One ring on a press's crankshaft carries the idling gear's inner bush and works the trip hook; 40 a year. From the ring's frame-side end, where a 30-degree cone widens the shaft's 150.07 mm seat to 151.75 mm, the 250 mm bush spans 45.2 to 103.2 mm, with an 8 mm grease groove at its middle, and a 59.8 mm rolling key, greased from it, turns 75 mm off the axis; the hook's flat finger, 7 to 27 mm along, faces the key at top centre and must be pushed from 130 to 170 mm off the axis in half a turn, and an 8 mm spring post stands on the frame side, 130 mm out, 80 degrees ahead of the key. In the blow, gear and shaft turn together, the bush presses with about 460 kN, and the shaft carries 53 kN m and may not be notched.

A keyseat would notch the shaft where the whole torque passes, so the ring is shrunk on. Its 150 mm bore is 0.07 mm tight, which a rise of about 40 °C takes up. It stops on the shaft's cone, because a square shoulder would be a notch too.

The finger needs 40 mm of movement in half a turn. A round flange of 300 mm, set 20 mm off the axis away from the key, gives just that, so the piece is turned from a forged ring of C45 on two axes.

On the 249.65 mm journal, the blow presses with 460,000 / (250 x 46) = 40 MPa, but nothing slides then. The flange is 45 mm thick and leaves the bush 0.2 mm of float.

The key's 60 mm bed is bored through and leaves 20 mm of steel outside it. A 6 mm hole leads grease from the bush to the key, and two M16 threads take a puller.

The part in build123d (millimetres):

```python
"""Inner collar."""

import math
from build123d import *

PITCH = {4: 0.7, 5: 0.8, 6: 1, 8: 1.25, 10: 1.5, 12: 1.75, 16: 2, 20: 2.5, 24: 3}
OIL_WAY = 6


def polar(r, angle, centre=(0, 0)):
    return centre[0] + r * math.cos(math.radians(angle)), centre[1] + r * math.sin(math.radians(angle))


def bolt_circle(d, count, start=0):
    return [polar(d / 2, start + k * 360 / count) for k in range(count)]


JOURNAL_D = 152
JOURNAL_PLAY = 0.25
END_FLOAT = 0.2
SEAT_D = 150
CROSS_PIN = (8, 50)  # diameter and length of a spring pin; the spring post is as thick
KEY_D = 60
ARM_PIN_D = CROSS_PIN[0]
POST_R = 130
POST_ANGLE = 80
COLLAR_X, COLLAR_T, COLLAR_D, COLLAR_L, COLLAR_PULLERS = 468, 45, 250, 58, bolt_circle(200, 2, 90)
COLLAR_CONE, COLLAR_MOUTH = 30, 0.5  # the inner collar stops on a cone, which leaves no notch in the shaft
CAM_D, CAM_THROW = 300, 20  # the inner collar's flange is the cam that knocks the trip hook off
GEAR_PLAY = 0.35  # 0.2 of it is left once the bushes are pressed in and the collars on
GEAR_BUSH_X = COLLAR_X + COLLAR_T + END_FLOAT
PULLER_D = 16
PULLER_THREAD = 32
CUT = Mode.SUBTRACT
UP = (0, 0, 1)
DOWN = (0, 0, -1)
RIGHT = (1, 0, 0)


def at(x, y, z, way=UP):
    """A place whose z axis points that way."""
    return Plane((x, y, z), x_dir=(0, way[0], 0) if way[0] else (-way[1] or 1, 0, 0), z_dir=way).location


def spots(face, points):
    return [face * Pos(*p) for p in points]


def radial(r, z, angles):
    """Places on a cylinder about z that look outward."""
    return [Rot(0, 0, a) * at(r, 0, z, RIGHT) for a in angles]


def outline(points):
    """A polygon; a third number rounds that corner."""
    with BuildSketch(mode=Mode.PRIVATE) as sketch:
        with BuildLine():
            Polyline(*[p[:2] for p in points], close=True)
        make_face()
        for u, v, r in (p for p in points if len(p) > 2):
            fillet(sketch.vertices().sort_by_distance((u, v, 0))[0], r)
    return sketch.sketch


def disc(d, z0, z1, centre=(0, 0), mode=Mode.ADD):
    with Locations((*centre, (z0 + z1) / 2)):
        Cylinder(d / 2, abs(z1 - z0), mode=mode)


def turned(points, mode=Mode.ADD, centre=(0, 0)):
    """A section of (radius, z), revolved about an upright axis."""
    revolve(Pos(centre) * (Plane.XZ * outline(points)), Axis(centre, UP), mode=mode)


def ring(outer, bore, z0, z1, edge=1, mouth=None):
    """A turned ring with broken edges; mouth is the bore's own chamfer."""
    a, b, mouth = bore / 2, outer / 2, mouth or edge
    turned([(a, z0 + mouth), (a + mouth, z0), (b - edge, z0), (b, z0 + edge), (b, z1 - edge), (b - edge, z1), (a + mouth, z1), (a, z1 - mouth)])


def drill(places, d, depth):
    with Locations(*places):
        Cylinder(d / 2, depth, align=(Align.CENTER, Align.CENTER, Align.MAX), mode=CUT)


def tap(places, d, depth):
    """Blind threads, drilled three pitches deeper."""
    drill(places, d, depth)
    drill(places, d - PITCH[d], depth + 3 * PITCH[d])


def collar_cone(r):
    """From the journal down to that radius, measured from the inner collar's face."""
    journal = (JOURNAL_D - JOURNAL_PLAY) / 2
    return [(journal, 0), (r, (journal - r) / math.tan(math.radians(COLLAR_CONE)))]


def key_collar(long, bush, mouth):
    """A journal for the gear, whose bush begins so far along it."""
    ring(COLLAR_D - GEAR_PLAY, SEAT_D, 0, long, 2, mouth)
    disc(KEY_D, 0, long, (SEAT_D / 2, 0), CUT)
    tap(spots(Pos(0, 0, long), COLLAR_PULLERS), PULLER_D, PULLER_THREAD)
    drill(radial(COLLAR_D / 2, bush + COLLAR_L / 2, [0]), OIL_WAY, (COLLAR_D - SEAT_D) / 2)  # grease from the bush's groove to the rolling key


with BuildPart() as collar:
    disc(CAM_D, 0, COLLAR_T, (-CAM_THROW, 0))
    chamfer(collar.edges().filter_by(GeomType.CIRCLE), 2)
    disc(SEAT_D + 10, 0, COLLAR_T, mode=CUT)
    key_collar(COLLAR_T + COLLAR_L - 1, GEAR_BUSH_X - COLLAR_X, COLLAR_MOUTH)
    cone = collar_cone(SEAT_D / 2 - 1)
    turned([(0, 0), *cone, (0, cone[-1][1])], CUT)
    drill([at(*polar(POST_R, POST_ANGLE), 0, DOWN)], ARM_PIN_D, 22)

result = collar.part
```
